On a tape packing machine a setter turns this screw with a hand key from the front to move one tape rail, whose aluminium carrier is 12 mm thick, tapped M8 and guided by two profile rails, so while it turns the screw feels only their friction. Measured from the front of a fixed wall, the carrier's front face travels from 42 to 68 mm, and before it a 4 mm high M8 lock nut, 13 mm across flats, is run back for each change and tightened again with a socket that comes over the screw's end. The wall is 10 mm thick with a 6 mm hole, behind it follow 0.6 mm for a wave washer and an 8 mm wide set collar of 6 mm bore, the base plate lies 12 mm below the axis, and 100 screws are needed a year.

The screw must turn without moving along its axis, so it has a thin tail: 5.96 mm thick and 19 mm long, enough for wall, washer and collar (10 + 0.6 + 8 = 18.6 mm). The M8 thread begins at the wall and is its own shoulder there. The washer takes up the end play.

The head begins at 72 mm, which is the carrier's 68 mm plus the 4 mm nut, so the nut can be run right back at the widest setting. The head is 12 mm thick, and a 13 mm socket passes over it to the nut. It holds a 5 mm hexagon socket, 4 mm deep. Under it, a neck 6.2 mm thick and 2 mm long lets the threading tool run out. At 1.25 mm a turn, the full 26 mm takes 21 turns.

Stainless 303 cuts freely and needs no plating that would wear off the thread. All steps lie on one axis, so the piece is turned, against a tailstock because it is 99 mm long and slender.

The part in CadQuery (millimetres):

```python
"""Width screw."""

import math
import cadquery as cq

TAPE_W = 12
WALL_FRONT = 96
RAIL_CARRIER_FRONT = 50
WIDTH_RANGE = (8 - TAPE_W, 34 - TAPE_W)
WIDTH_LOCK_H = 4
WIDTH_SCREW_L = WALL_FRONT - RAIL_CARRIER_FRONT + WIDTH_RANGE[1] + WIDTH_LOCK_H  # from the wall to the head


def hexagon(flats, ends):
    return (
        cq.Workplane("XY", origin=(0, 0, ends[0]))
        .polygon(6, 2 * flats / math.sqrt(3))
        .extrude(ends[1] - ends[0])
    )


def stepped(start, steps, edge=0.5):
    """A turned piece along z from start, by steps of (diameter, z at its end), chamfered at both ends."""
    points, z = [], start
    for d, end in steps:
        points += [(d / 2, z), (d / 2, end)]
        z = end
    first, last = points[0][0], points[-1][0]
    profile = [(0, start), (first - edge, start), (first, start + edge), *points[1:-1], (last, z - edge), (last - edge, z), (0, z)]
    return cq.Workplane("XZ").polyline(profile).close().revolve(360, (0, 0, 0), (0, 1, 0))


head, length = WIDTH_SCREW_L, WIDTH_SCREW_L + 8
screw = stepped(-19, [(5.96, 0), (8, head - 2), (6.2, head), (12, length)])  # the lock nut's socket passes over the head
screw = screw.cut(hexagon(5, (length - 4, length)))

result = screw
```
